Where a crawler's rear cross member meets a track frame, up to 47 kN passes through the frame's hollow beam. This piece reinforces the beam's outer wall opposite that joint.

- The wall is 8 mm structural steel, flat for 187 mm up from its lower edge; above that it bends inward.
- Bulkheads inside the beam leave 198 mm of the wall unsupported between them. The piece belongs in that length.
- It must lie flat on the wall and be joined permanently to it.
- It stands in sand and mud, close to the moving track, so it should project little and hold no dirt.
- Needed: 80 a year.

The wall needs local thickness, so a flat plate is enough. It is laser cut from S355, which welds to the beam without special care, and painted with the finished frame.

At 180 mm high it covers nearly all of the 187 mm flat and stops before the bend, where a plate would no longer lie close. Its 90 mm width stays within the 198 mm between bulkheads and leaves room for a fillet weld along each side.

The plate is 6 mm thick. Together with the 8 mm wall that makes 14 mm; if weld and wall act as one, local bending stiffness rises by (14/8)³, about five times. It projects only those 6 mm towards the track. The corners are rounded to 8 mm, so that the weld can run on round the upper ones.

CAD program (CadQuery, mm):

```python
"""Beam strap, centred on the origin: y runs up the wall, z = 0 lies on it, and the edge at y = -90 is flush with the wall's lower edge."""

import cadquery as cq

BEAM_STRAP = (90, 180, 6)

result = cq.Workplane("XY").box(*BEAM_STRAP, centered=(True, True, False)).edges("|Z").fillet(8)
```
